Each of two delimbing knives swings on a pin; we need 24 pins a year.

The pin runs through a front plate 12 mm thick and a rear plate 15 mm thick, both bored 40 mm. Their outer faces are 278 mm apart. The plates are bored loose and then welded, so allow for a little misalignment. Between them turns the knife's boss, on two greased bronze bushes with 40 mm bores. The bushes are 40 mm long, with centres 209 mm apart.

When a branch stalls the stroke, 35 kN acts parallel to the pin on the blade's tip, 431 mm away. That tips the boss with 15 kN·m. The knife cylinders add up to 23 kN across the pin at each bush.

At the front a 6 mm flag with a 40.05 mm hole lies on the plate; it will be welded to the pin and bolted down. At the rear a 5 mm washer with a hole for an M12 bolt closes the joint. The pin must draw out forwards.

Bending decides the material. The tipping couple puts 15 kN·m / 264.5 mm = 57 kN on each plate, about 28 mm from the middle of the bush. On a 39.75 mm shank that gives about 265 MPa, and the cylinders can add 100 MPa. S355 could yield, so the pin is 42CrMo4. It is turned, induction hardened where the bushes run, and ground.

The shank is 0.25 mm under the bores, so it still goes through plates that moved a little in welding.

The front end stands 10 mm out of the plate: 6 mm for the flag and 4 mm for its weld. Hardening stops short of that end, so that it can be welded. The rear end stands 0.3 mm proud of its plate. The washer therefore tightens on the pin and doesn't squeeze the plates together.

An M12 thread, 25 mm deep, takes the washer's bolt. Both ends are chamfered for entry.

CAD program (CadQuery, mm):

```python
"""Knife pin."""

import cadquery as cq

MAIN_PLAY = 0.25  # of the 40 mm pins, whose plates are bored loose and welded on a mandrel
MAIN_PIN = 40
PIN_THREAD = 25
FLAG_T = 6
CARRIER_FRONT = -880
CARRIER_REAR = -617
REAR_T = 15


def tapped(d, z, way, deep):
    """A blind tapped hole from the face at z, with its drill's point."""
    core, floor = d - PITCH[d], z + way * (deep + 3 * PITCH[d])
    return (
        cq.Workplane("XZ")
        .polyline([
            (0, z),
            (d / 2, z),
            (d / 2, z + way * deep),
            (core / 2, z + way * deep),
            (core / 2, floor),
            (0, floor + way * 0.3 * core),
        ])
        .close()
        .revolve(360, (0, 0), (0, 1))
    )


PITCH = {3: 0.5, 5: 0.8, 6: 1, 8: 1.25, 10: 1.5, 12: 1.75, 16: 2, 20: 2.5}
CARRIER_END = CARRIER_REAR + REAR_T

PROUD = FLAG_T + 4  # a flag pin's end stands this far out of its lug

d = MAIN_PIN
length = CARRIER_END - CARRIER_FRONT + 0.3
thread = 12

pin = (
    cq.Workplane("XY", origin=(0, 0, -PROUD))
    .circle((d - MAIN_PLAY) / 2)
    .extrude(PROUD + length)
    .faces("<Z or >Z")
    .edges()
    .chamfer(1)
    .cut(tapped(thread, length, -1, PIN_THREAD))
)

result = pin
```
